- Job: carry one end of a drive shaft above a column transformer, and hold the tops of two guide rods for its brush carriages.
- Datum: x outward from the plane of the rod axes, y from midway between two clamp channels, z up from the underside of their lower flanges.
- Clamps: webs face each other at y = ±44 mm, from z = 0 to 80. The flanges have 9 mm holes at x = 0, y = ±64.
- Rods: 16 mm, at x = 0, y = ±92, ending at z = −5 with M8 threads. Rubber buffers, 28 mm across, surround their ends and need full backing.
- Shaft: 15 mm, along x at y = 0, z = 130. Its flange bearing seats at x = −25, facing outward, with M10 bolts at z = 85 and 175.
- Chain plates reach out to x = −36.6.
- Chain pull, if one of the two chains takes it all: 4.3 N m / 22.9 mm = 188 N, downward.
- Quantity: 600 a year, one for each end of the shaft.

The bearing needs an upright face and the rods a level one, so one bent sheet does both. It is S235, cut by laser, bent and zinc-plated, which needs no tooling of its own at 600 a year.

The sheet is 5 mm thick because the foot fills the gap between the clamp flanges and the rod ends. The foot is 212 mm long, so it backs the buffers out to their edges. Four 9 mm holes take the clamp bolts and the rod bolts.

The tab is 64 mm wide and passes between the clamp webs with 12 mm on each side. Its 24 mm hole clears the shaft by 4.5 mm all round. The pull acts in the bearing, about 20 mm outside the tab, and bends it across that hole with 188 × 20 / (40 × 5² / 6) = 23 N/mm².

Beside the tab the foot starts where the bend ends, so no relief cuts are needed. The bracket is symmetrical, and the same piece turned round serves the other end.

CAD program (OpenSCAD, mm):

```openscad
// Head bracket.

$fn = 96;

CLEAR_8 = 9;
CLEAR_10 = 11;
LINER = 1;  // pressboard between yoke and clamp
REG_CLAMP_L = 450;
REG_GAUGE = 20;
REG_WINDOW = 480;
REG_STACK = 86;
REG_WEB_Y = REG_STACK / 2 + LINER;
REG_HOLE_Y = REG_WEB_Y + REG_GAUGE;
ROD_X = 205;
ROD_Y = 92;
// end brackets: inner face and width of the upright tab
BRACKET_T = 5;
BRACKET_X = 175;
BRACKET_TAB = 64;
ROD_L = REG_WINDOW - 2 * BRACKET_T;
BUFFER_D = 28;
SHAFT_Z = 370;
BEARING_BOLTS = 90;

eps = 0.01;

function arc(r, centre, from, to, steps = 24) =
    [for (i = [0 : steps])
        let (a = from + (to - from) * i / steps)
        centre + r * [cos(a), sin(a)]];

// A hole through a sheet of thickness t, upwards from z = 0.
module drill(d, t) {
    translate([0, 0, -eps])
        cylinder(d = d, h = t + 2 * eps);
}

// Section of a sheet with an upright leg, bent with an inside radius of t.
module bent(leg, t) {
    polygon(concat(
        [[2.5 * t, 0]],
        arc(2 * t, [2 * t, 2 * t], 270, 180),
        [[0, leg], [t, leg]],
        arc(t, [2 * t, 2 * t], 180, 270),
        [[2.5 * t, t]]
    ));
}

// Carries two guide rods on z = 0; its tab stands between the yoke clamps, with its inner face on x = 0.
// This origin lies at x = -30, y = 0, z = -5 from the brief's datum.
module end_bracket(tab_top) {
    length = REG_CLAMP_L / 2 - BRACKET_X - 2 * BRACKET_T;
    width = 2 * ROD_Y + BUFFER_D;

    difference() {
        union() {
            linear_extrude(BRACKET_T)
                translate([2 * BRACKET_T, -width / 2])
                    offset(r = 5) offset(delta = -5)
                        square([length, width]);
            rotate([90, 0, 0])
                linear_extrude(BRACKET_TAB, center = true)
                    bent(tab_top, BRACKET_T);
        }
        for (s = [-1, 1], y = [REG_HOLE_Y, ROD_Y])
            translate([ROD_X - BRACKET_X, s * y, 0])
                drill(CLEAR_8, BRACKET_T);
    }
}

module head_bracket() {
    axis = SHAFT_Z - ROD_L / 2;

    difference() {
        end_bracket(axis + BEARING_BOLTS / 2 + 15);
        translate([0, 0, axis])
            rotate([0, 90, 0])
                drill(24, BRACKET_T);
        for (s = [-1, 1])
            translate([0, 0, axis + s * BEARING_BOLTS / 2])
                rotate([0, 90, 0])
                    drill(CLEAR_10, BRACKET_T);
    }
}

head_bracket();
```
